A 25 mm gearmotor lies in a plastic trough and needs a part on its front face that stops it from turning and sliding. We need 60 a year.

Take the shaft's axis and the gearbox's face as datum. The face is 25 mm across, with a boss 7 mm in diameter and 2.5 mm high, and two M3 holes 17 mm apart on a horizontal line. Screws may enter these by 2 mm at most, or they touch the gears; the shortest we stock are M3 x 4 button heads, 1.65 mm high.

The trough's end is flush with the gearbox's face. It has two M3 threads 19.5 mm below the axis, 8.4 mm apart. A 25 mm hub turns 2.9 mm in front of the face. A ring groove in it, 1.7 mm deep, clears the two gearbox screws' heads.

The motor gives 0.8 N m at its current limit, and about 3 N pushes along the shaft. Damp cleaning.

The thickness decides this part. An M3 x 4 screw may enter the gearbox by 2 mm, so the plate must be at least 2 mm thick; the hub allows less than 2.9 mm. Sheet of 2.28 mm lets the screws in by 1.7 mm and leaves 0.6 mm to the hub. The heads reach 3.9 mm from the gearbox's face, and the groove's floor is at 4.6 mm.

A flat outline is enough: a 25 mm disc on the gearbox, with a 16 mm wide tab running down to 23.5 mm below the axis. Laser-cutting from 304 sheet needs no tool and no bend, and the steel stands damp cloths.

The 7.2 mm hole locates on the boss, and the four screw holes are 3.4 mm. If the trough's sides give no support, the two trough screws hold the 0.8 N m as a couple over their 8.4 mm: 0.8 / 0.0084 = 95 N each, which is little for M3. The tab's lower corners are rounded to 3 mm.

The part in FreeCAD (millimetres):

```python
"""Motor plate. A disc on the gearbox's boss and two M3 holes, with a tab that is screwed to the trough's end (its keel).
The origin is on the shaft's axis at the gearbox's face; X points up, Z towards the hub."""

import math

import FreeCAD as App
import Part
from FreeCAD import Vector

CLEAR = {3: 3.4, 4: 4.5, 5: 5.5}  # ISO 273 clearance holes
GEARBOX_D = 25
MOTOR_HOLES = 17
MOTOR_PLATE_T, MOTOR_PLATE_PILOT = 2.28, 7.2  # M3 x 4 screws enter the gearbox by 2 at most, and stay clear of the gears
TAB_W, TAB_L, TAB_CORNER = 16, 23.5, 3
FACE_BOLTS = [(0, side * MOTOR_HOLES / 2) for side in (-1, 1)]
KEEL_BOLTS = [(-19.5, side * 4.2) for side in (-1, 1)]

r, w = GEARBOX_D / 2, TAB_W / 2
joint_x = -math.sqrt(r**2 - w**2)  # where the tab's sides meet the disc
corner_x, corner_y = -TAB_L + TAB_CORNER, w - TAB_CORNER
d = TAB_CORNER * math.sqrt(0.5)

outline = Part.Wire([
    Part.Arc(Vector(joint_x, -w, 0), Vector(r, 0, 0), Vector(joint_x, w, 0)).toShape(),
    Part.LineSegment(Vector(joint_x, w, 0), Vector(corner_x, w, 0)).toShape(),
    Part.Arc(Vector(corner_x, w, 0), Vector(corner_x - d, corner_y + d, 0), Vector(-TAB_L, corner_y, 0)).toShape(),
    Part.LineSegment(Vector(-TAB_L, corner_y, 0), Vector(-TAB_L, -corner_y, 0)).toShape(),
    Part.Arc(Vector(-TAB_L, -corner_y, 0), Vector(corner_x - d, -corner_y - d, 0), Vector(corner_x, -w, 0)).toShape(),
    Part.LineSegment(Vector(corner_x, -w, 0), Vector(joint_x, -w, 0)).toShape(),
])
plate = Part.Face(outline).extrude(Vector(0, 0, MOTOR_PLATE_T))

holes = [Part.makeCylinder(MOTOR_PLATE_PILOT / 2, MOTOR_PLATE_T + 2, Vector(0, 0, -1))]
for x, y in FACE_BOLTS + KEEL_BOLTS:
    holes.append(Part.makeCylinder(CLEAR[3] / 2, MOTOR_PLATE_T + 2, Vector(x, y, -1)))
plate = plate.cut(holes)

result = plate
Part.show(result)
```
